- One sits on each side of a microscope's column and carries the focus pinion's sleeve. The right one also holds the friction brake; both sides use the same part.
- Datum: the column's side face on the pinion's axis; distances outward, mm.
- Column: 14 mm bore, free to 13 deep; M4 threads 20 above and below the axis. Its front edge is 28.5 from the axis.
- Sleeve: 9.96 across; its outer shoulder is at 23.6.
- Brake collar: 60 across, thread M22 x 1; turns from 10.4 outward and bears at 11.5 to 15.5.
- Brake disc: 16 mm bore, turns between 15.8 and 21. A 0.8 thick washer at 21 must not turn; its hole has a flat 7.15 from the axis. A 16 x 1 retaining ring holds it.
- Loads: the brake pushes collar and ring apart with up to 190 N; forced against a stop, the pinion presses with up to 185 N on each bearing.
- Greased. 4,000 a year.

Spigot, bore, thread and journal must share one axis, so the part is turned, from aluminium 6061-T6, and anodised. Only the flat and the screw holes are milled.

A 13.96 mm spigot, 10 mm long, centres it in the column. The 56 mm flange stays behind the column's front edge. Its two screw heads are sunk 4.5 mm deep, because the collar turns 0.4 mm above the flange.

The sleeve runs in a 10 mm bore, 33.5 mm long. At 185 N the pressure is 185 / (10 x 33.5) = 0.55 MPa, so no bush is needed. The bearing ends 0.1 mm short of the sleeve's shoulder, which leaves end play.

The M22 thread starts behind a relief, so the collar can screw right home. Beyond it, a 15.96 mm journal carries the disc, and a flat 7 mm from the axis keeps the washer still. The ring's groove is 0.38 mm deep. At 190 N its shoulder sees about 190 / 16 = 12 MPa. The brake's force thus closes within this part and never loads the column.

The model, in build123d:

```python
"""Focus bearing; z runs outward from the column's middle, so the column's side face, the brief's datum, is at z = 35."""

from build123d import *

UP = (0, 0, 1)
HANG = (Align.CENTER, Align.CENTER, Align.MAX)
CUT = Mode.SUBTRACT
EDGE = 0.3
PLAY = 0.04


def at(x, y, z, out=UP):
    """A place on a face that looks toward out."""
    return Plane((x, y, z), z_dir=out).location


def spots(points, z, out=UP):
    return [at(x, y, z, out) for x, y in points]


COLUMN_W = 70
FLANGE_Z = 45
WASHER_Z = 50.5
KNOB_Z = 58.5
RECESS_Z = 56
KEYED_T = 0.8
JOURNAL_FLAT = 7
CIRCLIP_Z = RECESS_Z + KEYED_T
SPIGOT_D = 14
SPIGOT_H = 10
JOURNAL_D = 16
SLEEVE_D = 10
COLLAR_THREAD = 22
BEARING_SCREWS = [(0, 20), (0, -20)]


def bore(places, d, depth, lead=1):
    with Locations(*[p * Pos(0, 0, lead) for p in places]):
        Cylinder(d / 2, depth + lead, align=HANG, mode=CUT)


def turned(z, outside, inside=(), edge=EDGE):
    """Revolves steps (diameter, up to z) that start at z; a pair of diameters is a cone. Outside corners are chamfered."""
    def steps(rows, z):
        for d, top in rows:
            d0, d1 = d if isinstance(d, tuple) else (d, d)
            yield from (Vector(d0 / 2, z), Vector(d1 / 2, top))
            z = top
    ring = [*steps(outside, z), *list(steps(inside or [(0, outside[-1][1])], z))[::-1]]
    ring, points = [p for p, q in zip(ring, ring[1:] + ring[:1]) if p != q], []
    for a, p, b in zip(ring[-1:] + ring, ring, ring[1:] + ring[:1]):
        u, v = (p - a).normalized(), (b - p).normalized()
        sharp = edge and p.X and u.cross(v).Z > 0.99 and min((p - a).length, (b - p).length) > 2.5 * edge
        points += [p - u * edge, p + v * edge] if sharp else [p]
    with BuildSketch(Plane.XZ) as section:
        Polygon(*points, align=None)
    revolve(section.sketch, Axis.Z)


def block(x0, x1, y0, y1, z0, z1, mode=Mode.ADD):
    with Locations(((x0 + x1) / 2, (y0 + y1) / 2, (z0 + z1) / 2)):
        Box(abs(x1 - x0), abs(y1 - y0), abs(z1 - z0), mode=mode)


def ring_groove(d, root, top, width):
    """Steps of a journal's groove for a retaining ring that ends at top."""
    return [(d - PLAY, top + 0.05 - width), (root, top + 0.05)]


with BuildPart() as bearing:
    turned(COLUMN_W / 2 - SPIGOT_H, [(SPIGOT_D - PLAY, COLUMN_W / 2), (56, FLANGE_Z), (COLLAR_THREAD - 1.4, FLANGE_Z + 1.5), (COLLAR_THREAD, WASHER_Z), *ring_groove(JOURNAL_D, 15.2, CIRCLIP_Z + 1, 1.1), (JOURNAL_D - PLAY, KNOB_Z)],
           [(SLEEVE_D, KNOB_Z)])
    block(JOURNAL_FLAT, 9, -6, 6, RECESS_Z - EDGE, KNOB_Z, CUT)
    bore(spots(BEARING_SCREWS, FLANGE_Z), 7.5, 4.5)
    bore(spots(BEARING_SCREWS, FLANGE_Z), 4.5, 10)

result = bearing.part
```
